We need a hollow pedestal that carries the left half of a tool rack over a robot's deck and keeps a cable hole dry. The datum is that hole's centre, 30 mm across, in a flat 10 mm aluminium deck that may be drilled and tapped. x runs aft, y inboard.

Free deck reaches from x = −148 to 137 and from y = −87 to 68. The rack's underside lies 87 mm above the deck. Its M6 screws come down at (20, −25), (95, −25) and (95, 25) and reach 12 mm below that face. Two M4 × 10 screws go into the pedestal's outer side at x = −14 and 39, 75 mm above the deck.

Worst load: a 25 kg tool on the rack, 115 mm aft and 181 inboard of the datum, at three times its weight on rough ground. That makes 740 N, of which a second pedestal takes a share. Expect rain, mud and a pressure hose. One per robot, 20 robots a year.

A welded box would have seams to seal and would warp under the rack's seat. At 20 a year I mill it from one block of 6061-T6, hollowed from below, so the only joint is the one on the deck.

The body is 234 × 104 mm, narrowing to 84 at the front. The roof is 18 mm thick: the M6 threads are drilled 15.5 deep and stay blind, so no water follows the screws. Side walls are 5 to 6 mm, and thicker where the box narrows. The cavity is 69 deep, and its 14 mm corner radii allow a stout cutter at that depth.

A 5 mm flange stands out 12 mm at both sides and aft, with fifteen M5 screws, 40 mm apart along the sides, to press the joint evenly. Pressed metal alone won't keep out a pressure hose, so I bed the box in liquid gasket, under the flange and the front wall and round every screw. Whenever the box comes off, both faces are cleaned and get a fresh bead. The M5 screws go in with thread locker, which also seals their threads where they pass through the deck. The front has no flange: there the bead lies under a 6 mm wall between screws 116 mm apart, and the wall's height keeps it straight. The load's moment, 740 × 0.181 = 134 N m, is small on a foot 128 mm wide. Two M4 threads enter the outer wall at roof level.

The model, in build123d:

```python
"""Left pedestal of a tool rack; z = 0 lies on the deck. With stop, the code gives the right one, which has holes for a stop button and a key switch."""

import math
from build123d import *

BOX = (234, 104, 87)
BOX_FLANGE = 12
BOX_SCREWS = [(40 * k - 100, y) for k in range(6) for y in (-58, 58)] + [(BOX[0] / 2 + 6, y) for y in (-35, 0, 35)]
BOX_WALL_SCREWS = {way: [Pos(x, way * BOX[1] / 2, 75) * Rot(-90 * way, 0, 0) for x in (-14, 39)] for way in (-1, 1)}
RACK_SCREWS = [(20, -25), (95, 25), (95, -25)]
STOP_SEAT, KEY_SEAT = (Pos(x, BOX[1] / 2, 42) * Rot(-90, 0, 0) for x in (62, 6))
BOX_WALL = 5
PANEL_HOLE = 22.5
CLEAR = {3: 3.4, 4: 4.5, 5: 5.5, 6: 6.6, 8: 9, 10: 11}
DOWN = (Align.CENTER, Align.CENTER, Align.MAX)


def profile(points, plane=Plane.XY):
    """A face through corner points. A third number rounds that corner or, if negative, chamfers it."""
    spots, corners = [Vector(p[0], p[1]) for p in points], []
    for k, p in enumerate(points):
        here, size = spots[k], p[2] if len(p) > 2 else 0
        back, on = (spots[k - 1] - here).normalized(), (spots[(k + 1) % len(spots)] - here).normalized()
        half = math.radians(back.get_angle(on)) / 2
        leg = size / math.tan(half) if size > 0 else -size
        middle = here + (back + on).normalized() * (size / math.sin(half) - size) if size > 0 else None
        corners.append((here + back * leg, middle, here + on * leg))
    edges = []
    for (a, middle, b), following in zip(corners, corners[1:] + corners[:1]):
        if (a - b).length > 1e-6:
            edges.append(Edge.make_three_point_arc(a, middle, b) if middle else Edge.make_line(a, b))
        if (b - following[0]).length > 1e-6:
            edges.append(Edge.make_line(b, following[0]))
    return plane * Face(Wire(edges))


def oblong(length, width, radius=0, at=(0, 0)):
    return [(at[0] + i * length / 2, at[1] + j * width / 2, radius) for i, j in ((-1, -1), (1, -1), (1, 1), (-1, 1))]


def pad(points, start, end, plane=Plane.XY, mode=Mode.ADD):
    extrude(profile(points, plane.offset(start)), amount=end - start, dir=plane.z_dir, mode=mode)


def pocket(points, start, end, plane=Plane.XY):
    pad(points, start, end, plane, Mode.SUBTRACT)


def top(z, spots=((0, 0),)):
    """Seats for holes and screws; a seat's z points out of the metal."""
    return [Pos(x, y, z) for x, y in spots]


def drill(seats, d, depth):
    with Locations(*seats):
        Cylinder(d / 2, depth, align=DOWN, mode=Mode.SUBTRACT)


stop = False

length, width, height = BOX
with BuildPart() as box:
    pad(oblong(length + BOX_FLANGE, width + 2 * BOX_FLANGE, 6, (BOX_FLANGE / 2, 0)), 0, 5)  # bedded on the deck in liquid gasket
    pad([(-length / 2, -width / 2 + 10, 8), (-72, -width / 2 + 10, 9), (-62, -width / 2, 9), (length / 2, -width / 2, 4), (length / 2, width / 2, 4), (-62, width / 2, 9), (-72, width / 2 - 10, 9), (-length / 2, width / 2 - 10, 8)], 5, height)
    pocket([(-length / 2 + 6, -width / 2 + 16, 14), (-40, -width / 2 + 16, 14), (-20, BOX_WALL - width / 2, 14), (length / 2 - 6, BOX_WALL - width / 2, 14), (length / 2 - 6, width / 2 - BOX_WALL, 14), (-20, width / 2 - BOX_WALL, 14),
            (-40, width / 2 - 16, 14), (-length / 2 + 6, width / 2 - 16, 14)], 0, height - 18)
    drill(top(5, BOX_SCREWS), CLEAR[5], 5)
    drill(top(height, RACK_SCREWS), 6, 15.5)
    drill(BOX_WALL_SCREWS[1 if stop else -1], 4, 13)
    if stop:
        drill([STOP_SEAT, KEY_SEAT], PANEL_HOLE, 8)

result = box.part
```
